- The turning half of a display figure's wrist, carrying a printed claw. Datum: the flat end of the forearm, with its axis; "up" is into the forearm.
- Forearm end: a plastic face, flat out to 18 mm radius, with a Ø12 mm bore 15 mm deep.
- In that face is a curved groove from 7.8 to 14.2 mm radius, which should not show.
- A Ø6 × 18 mm pin, 11 mm off the axis, runs from 11 mm below the face to 7 mm above. It stops the turn in the groove and keys the claw.
- From above: a shoulder screw, Ø6 shank ending at 14 mm, with 9.5 mm of M5 thread. A spring of 8.4 mm mean diameter pulls it up with 110 N.
- From below: an M5 screw whose tip reaches 3 mm above the face. The claw's flat top lies 6 mm below the face.
- The wrist must hold 0.3 N·m, and survive 100 N at 60 mm below the face, the push at which the figure tips.
- Four a year.

Two screws meet in this piece from opposite ends. The upper needs 9.5 mm of thread and the lower enters by 9 mm; with 1.5 mm between their tips, that fills the 20 mm from claw to peg end. One M5 thread right through serves both.

Aluminium 6061-T6 holds these threads and the pressed pin, and is turned in one piece. The peg is Ø11.9 mm and 14 mm long. The 100 N bends it with 6 N·m, or about 37 MPa, far below the alloy's yield point of about 240 MPa.

The Ø32 mm flange is 6 mm thick. It covers the groove, leaves 2 mm outside the pin's hole, and works as the brake: 110 N × 0.2 × 11.5 mm = 0.25 N·m. The spring's seat adds about 0.09 N·m, so the 0.3 N·m is only just reached and should be tested.

The part in CadQuery (millimetres):

```python
"""Knuckle."""

import cadquery as cq

LEAD_IN = 0.5
SLIP = 0.1
STOP_PIN_D = 6
KNUCKLE_D, KNUCKLE_T, PEG_D, PEG_H, WRIST_STOP_R = 32, 6, 12, 14, 11

r, peg, c = KNUCKLE_D / 2, (PEG_D - SLIP) / 2, LEAD_IN
knuckle = (
    cq.Workplane("XZ")
    .polyline([(2.5, -KNUCKLE_T), (r, -KNUCKLE_T), (r, -c), (r - c, 0), (peg, 0), (peg, PEG_H - c), (peg - c, PEG_H), (2.5, PEG_H)])
    .close()
    .revolve(360, (0, 0), (0, 1))
    .faces("<Z")
    .edges(cq.selectors.RadiusNthSelector(-1))
    .fillet(1.5)
)
stop_pin_hole = (
    cq.Workplane("XY", origin=(0, WRIST_STOP_R, -KNUCKLE_T))
    .circle(STOP_PIN_D / 2)
    .extrude(KNUCKLE_T)
)

result = knuckle.cut(stop_pin_hole)
```
